- Job: take 24 V, 2 A from a dock's sprung contact under a robot, and pass it to a lead inside.
- Datum: a 2.3 mm pilot hole in the chassis floor. The floor is 2.5 mm thick, and the contact face must lie 12 to 14 mm above the ground; the floor's underside is at 14.
- The dock's contact lands 12 to 26 mm ahead of the pilot hole and up to 5 mm to either side.
- Floor openings: one 8.6 mm wide, from 35.2 to 29.8 mm ahead of the pilot hole; one 5.4 mm wide, from 5.8 to 10.8 mm behind it.
- The lead ends in a receptacle for a 4.8 × 0.8 tab to DIN 46244, pushed on from above.
- Environment: indoor floor dust, damp mopping, a wiping contact at every docking.
- Quantity: 6,000 a year, two per robot.

The tab standard sets the thickness at 0.8 mm, so the whole plate can be one strip of that gauge. Brass C260 conducts and bends well; nickel plating keeps the wiped face from tarnishing. At 6,000 a year I stamp and form it.

The contact face is 16 mm wide and 37 long, which covers the landing zone. At the front, a toe 8 mm wide rises through the floor, bends forward and hooks over it with 0.1 mm of play. The plate goes up through both openings and slides 3 mm forward, and one screw then holds it. The front cannot peel down, and no screw head stands in the contact's way.

The tab rises about 7 mm behind the screw, so the screw takes the push of the receptacle. Its section is 3.8 mm², and 2.7 mm² beside the hole near its tip, so 2 A is only 0.7 A/mm² at most.

With its end cut square and no detent, the tab would make the receptacle hard to start and then hold it by friction alone. So the end has its two corners bevelled by 1 mm and the edges of its faces by 0.2 mm, and the tab has a 1.4 mm hole, 3.2 mm from its tip, for the receptacle's dimple.

The part in build123d (millimetres):

```python
"""Charging plate. A toe hooks its front end over the chassis' floor.

z = 0 is the contact face; z points up and y backward. The pilot hole's axis is at x = 0, y = 33.
CONTACT_Y and CONTACT_SCREW_Y are the places of this origin and of the pilot hole along the robot.
"""

import math
from build123d import *

WALL = 2.5
CLEAR = 3.4
SHEET, BEND_R = 1.5, 1.5
CONTACT_Y = -139
CONTACT = (16, 39)
CONTACT_T = 0.8
CONTACT_SCREW_Y = -106
CONTACT_CORNER, CONTACT_SHOULDER, CONTACT_TAB, CONTACT_TOE = 3, 1, (4.8, 11), (8, 2.5)  # tab and toe: width, length
CONTACT_RISER = WALL + 0.1 - 2 * CONTACT_T
TAB_CORNER, TAB_EDGE, TAB_HOLE = 1, 0.2, (3.2, 1.4)  # bevels of the tab's end; hole for the receptacle's dimple: distance from the tip, diameter


def patch(x0, x1, y0, y1, r=0):
    with BuildSketch() as sketch:
        with Locations(((x0 + x1) / 2, (y0 + y1) / 2)):
            RectangleRounded(abs(x1 - x0), abs(y1 - y0), r) if r else Rectangle(abs(x1 - x0), abs(y1 - y0))
    return sketch.sketch


def folds(flanges, t=SHEET, r=BEND_R):
    """Bent flanges on a web that lies from z = 0 to t: (middle of the root, way out, width, flat length, angle, holes)."""
    for (x, y), way, width, length, angle, bores in flanges:
        up = math.copysign(1, angle)
        root = Pos(x, y, t / 2) * Rot(0, 0, way)
        pivot = Axis((0, 0, up * (r + t / 2)), (0, -up, 0))
        bend = Solid.revolve(Face.make_rect(width, t, Plane.YZ), abs(angle), pivot)
        leg = Solid.make_box(length, width, t, Plane((0, -width / 2, -t / 2)))
        for out, across, d in bores:
            leg -= Solid.make_cylinder(d / 2, 2 * t, Plane((out, across, -t)))
        add([root * bend, root * leg.rotate(pivot, abs(angle))])


def bent(web, flanges, t=SHEET, r=BEND_R):
    with BuildPart() as piece:
        extrude(web, t)
        folds(flanges, t, r)
    return piece.part


def charging_plate_blank():
    """Its tab, 4.8 x 0.8 to DIN 46244, stands right behind the screw, which takes the push of the receptacle."""
    (w, l), tab, toe = CONTACT, CONTACT_TAB[0], CONTACT_TOE[0]
    with BuildSketch() as web:
        add(patch(-w / 2, w / 2, CONTACT_SHOULDER, l - CONTACT_SHOULDER, CONTACT_CORNER))
        add([patch(-toe / 2, toe / 2, 0, l / 2), patch(-tab / 2, tab / 2, l / 2, l)])
        with Locations((0, CONTACT_SCREW_Y - CONTACT_Y)):
            Circle(CLEAR / 2, mode=Mode.SUBTRACT)
    return web.sketch, [((0, 0), -90, toe, CONTACT_RISER, 90, []), ((0, l), 90, *CONTACT_TAB, 90, [(CONTACT_TAB[1] - TAB_HOLE[0], 0, TAB_HOLE[1])])]


t = CONTACT_T
with BuildPart() as plate:
    add(bent(*charging_plate_blank(), t, t))
    with Locations(Plane((0, -2 * t, 2 * t + CONTACT_RISER), x_dir=(1, 0, 0), z_dir=(0, 1, 0))):
        folds([((0, 0), -90, *CONTACT_TOE, -90, [])], t, t)
    # the tab's end leads the receptacle on: first its corners, then the edges of its two faces
    chamfer(plate.edges().group_by(Axis.Z)[-1].filter_by(Axis.Y), TAB_CORNER)
    ends = plate.edges().group_by(Axis.Z)
    chamfer(ends[-1].filter_by(Axis.X) + ends[-2], TAB_EDGE)

result = plate.part
```
